In a robot-joint reducer, this plate carries the rear ends of three cranks and the input shaft. Zero is its front face, resting on three carrier posts; depths run rearwards.

What it meets:
- Posts at 60°, 180°, 300°. Each has two M12 threads, at 63.2 mm radius and 11.4° either side. 8 mm dowels stand out 12 mm, at 47, 49 and 47 mm radius.
- Main bearing ring: 175 mm bore, ending at 15, then a 2 mm spacer of 186 mm outside.
- Three tapered-bearing cups, 42 × 12, pressed in from the rear, backs at 15, at 54 mm radius, 0°, 120°, 240°. A 3 mm shim follows each; it must be held.
- Input bearing: 52 × 7, at 2–9, held both ways.
- Gears turning from 26.5, and a cover of 192 mm bore.

It passes 2,500 N m to the posts in a shock. A workshop must be able to remove it and the bearing ring. Yearly need: 2,000.

Ductile iron, sand cast and turned, suits a thick plate with many bores. The gears behind allow 26.5 mm; the plate is 24 mm thick. The M12 heads are sunk 15 mm, clear of the gears, with 9 mm of iron left under them.

The cup seats run straight through at 41.97 mm, so they can be bored in line with those in the carrier while the two are joined. A circlip groove behind each holds the shim. The input bearing sits between a shoulder and another groove, which locates it both ways.

At 17 mm depth the rim steps out to 186 mm and bears on the spacer. For repair, three M6 threads push against the posts and lift the plate off its dowels. Three notches in the rim, down to 88 mm radius, then let a puller catch the spacer and draw the ring off.

The model, in CadQuery:

```python
"""End plate. z runs rearwards from the reducer's output face, so the plate's front face is at z = 56."""

from math import atan2, cos, degrees, hypot, radians, sin
import cadquery as cq

EDGE = 0.5
LEAD_IN = 1.0
MAIN_BEARING = (175, 205, 16)  # separable; a size that the bearing maker supplies to order
CRANK_BEARING = (20, 42, 15)
ROLLER_CAGE = (30, 40, 12)  # likewise to order, in graded sets
INPUT_BEARING = (40, 52, 7)  # 6808; it locates the input shaft
MAIN_SEAT_D = MAIN_BEARING[0] + 0.025  # m5
CUP_SEAT_D = CRANK_BEARING[1] - 0.03
INPUT_BORE_D = INPUT_BEARING[1]
DISC_PITCH = ROLLER_CAGE[2]
MODULE = 1.5
PINION_TEETH = 24
GEAR_TEETH = 48
CRANKS = 3
CRANK_R = MODULE * (PINION_TEETH + GEAR_TEETH) / 2
THRUST_WASHER = (21, 37, 1)  # the bore clears the wheel's radius at the journal's root
CAGE_ROOM_D, CAGE_ROOM = 36.5, 3  # behind each cup, for the cage of a 32004 (Da 36 to 37, Ca 3)
CRANK_SHIM = (CAGE_ROOM_D, 41.8, CAGE_ROOM)  # graded to preload the tapered bearings
PRELOAD_SPACER = (175.5, 186, 2)  # graded to preload the main bearings
CUP_CLIP = (44.5, 1.75, 4.1)  # DIN 472 42
BEARING_CLIP = (53.5, 1.5, 2.3)  # SB 52, without lugs, so that it touches the outer ring only
CLIP_PLAY = 0.1
FRONT_BEARING_Z = 15
RING_FRONT = FRONT_BEARING_Z + MAIN_BEARING[2]
RING_MIDDLE = RING_FRONT + DISC_PITCH
RING_BACK = RING_MIDDLE + DISC_PITCH
POST_TOP = RING_BACK + THRUST_WASHER[2]
SPACER_Z = RING_BACK + MAIN_BEARING[2]
PLATE_RIM_Z = SPACER_Z + PRELOAD_SPACER[2]
PLATE_BACK = 80
REAR_CUP_BACK = POST_TOP + CRANK_BEARING[2]
CUP_CLIP_Z = REAR_CUP_BACK + CRANK_SHIM[2]
CUP_GROOVE_Z = CUP_CLIP_Z - CLIP_PLAY  # the preload holds the clip against the groove's rear wall
SHOULDER_D = 186  # bears on the spacer behind the main bearing's inner ring
INPUT_WAY_D = 49
CARRIER_SCREW_AT = (62, 12.5)
CARRIER_CLEAR_D, CARRIER_SINK_D, CARRIER_SINK = 13.5, 20, 15
DOWEL_D = 8
DOWEL_RADII = (47, 49, 47)  # one stands out of step, so the halves go together one way only
PLATE_JACK_M, PLATE_JACK_R, PLATE_JACK_THREAD, PLATE_JACK_CLEAR_D = 6, 72, 12, 6.6  # screws here lift the plate off its dowels
NOTCH_D, NOTCH_FLOOR_R = 16, 88  # a puller reaches the spacer here, and draws it off with the inner ring
REAR_INPUT_Z = 58
INPUT_CLIP_Z = REAR_INPUT_Z + INPUT_BEARING[2]


def polar(radius, angle):
    return radius * cos(radians(angle)), radius * sin(radians(angle))


def turned_by(point, angle):
    return polar(hypot(*point), degrees(atan2(point[1], point[0])) + angle)


CRANK_ANGLES = [k * 360 / CRANKS for k in range(CRANKS)]
POST_ANGLES = [angle + 180 / CRANKS for angle in CRANK_ANGLES]
CRANK_POINTS = [polar(CRANK_R, angle) for angle in CRANK_ANGLES]
CARRIER_SCREW_POINTS = [turned_by((CARRIER_SCREW_AT[0], side * CARRIER_SCREW_AT[1]), angle) for angle in POST_ANGLES for side in (-1, 1)]
DOWEL_POINTS = [polar(radius, angle) for radius, angle in zip(DOWEL_RADII, POST_ANGLES)]
PLATE_JACK_POINTS = [polar(PLATE_JACK_R, angle) for angle in POST_ANGLES]
NOTCH_POINTS = [polar(NOTCH_FLOOR_R + NOTCH_D / 2, angle) for angle in CRANK_ANGLES]


def turned(corners):
    """A turned shape, from (diameter, z) corners."""
    return cq.Workplane("XZ").polyline([(d / 2, z) for d, z in corners]).close().revolve(360, (0, 0), (0, 1))


def through_hole(d, length, edge=EDGE):
    """A hole from z = 0 to length, chamfered at both ends."""
    return turned([(0, 0), (d + 2 * edge, 0), (d, edge), (d, length - edge), (d + 2 * edge, length), (0, length)]).val()


def at_front(shape, points):
    """Copies of a shape at points on the plate's front face."""
    front = cq.Workplane("XY", origin=(0, 0, POST_TOP)).pushPoints(points)
    return front.eachpoint(lambda loc: shape.moved(loc), useLocalCoordinates=True)


PLATE_SECTION = [
    (INPUT_WAY_D, POST_TOP), (MAIN_SEAT_D, POST_TOP), (MAIN_SEAT_D, PLATE_RIM_Z), (SHOULDER_D, PLATE_RIM_Z),
    (SHOULDER_D, PLATE_BACK), (INPUT_BORE_D, PLATE_BACK), (INPUT_BORE_D, REAR_INPUT_Z), (INPUT_WAY_D, REAR_INPUT_Z)]

thickness = PLATE_BACK - POST_TOP
plate = (
    turned(PLATE_SECTION)
    .faces("<Z").edges(cq.selectors.RadiusNthSelector(-1)).chamfer(LEAD_IN)
    .faces(">Z").edges(cq.selectors.RadiusNthSelector(-1)).chamfer(EDGE)
    .faces(">Z").edges(cq.selectors.RadiusNthSelector(0)).chamfer(LEAD_IN)
)
plate = plate.cut(at_front(through_hole(CUP_SEAT_D, thickness), CRANK_POINTS))

# circlip grooves
cup_grooves = (
    cq.Workplane("XY", origin=(0, 0, CUP_GROOVE_Z))
    .pushPoints(CRANK_POINTS)
    .circle(CUP_CLIP[0] / 2)
    .extrude(CUP_CLIP[1] + CLIP_PLAY)
)
input_groove = (
    cq.Workplane("XY", origin=(0, 0, INPUT_CLIP_Z))
    .circle(BEARING_CLIP[0] / 2)
    .extrude(BEARING_CLIP[1] + CLIP_PLAY)
)
plate = plate.cut(cup_grooves).cut(input_groove)

# puller notches
notches = (
    cq.Workplane("XY", origin=(0, 0, PLATE_RIM_Z))
    .pushPoints(NOTCH_POINTS)
    .circle(NOTCH_D / 2)
    .extrude(PLATE_BACK - PLATE_RIM_Z)
)
plate = plate.cut(notches)

# jacking threads
plate = (
    plate.faces(">Z").workplane(origin=(0, 0, PLATE_BACK))
    .pushPoints(PLATE_JACK_POINTS)
    .cboreHole(PLATE_JACK_M, PLATE_JACK_CLEAR_D, thickness - PLATE_JACK_THREAD)
)
jack_lead_in = cq.Solid.makeCone((PLATE_JACK_M + EDGE) / 2, PLATE_JACK_M / 2, EDGE / 2)
plate = plate.cut(at_front(jack_lead_in, PLATE_JACK_POINTS))

plate = (
    plate.faces(">Z").workplane(origin=(0, 0, PLATE_BACK))
    .pushPoints(CARRIER_SCREW_POINTS)
    .cboreHole(CARRIER_CLEAR_D, CARRIER_SINK_D, CARRIER_SINK)
)
plate = plate.cut(at_front(through_hole(DOWEL_D, thickness), DOWEL_POINTS))

result = plate
```
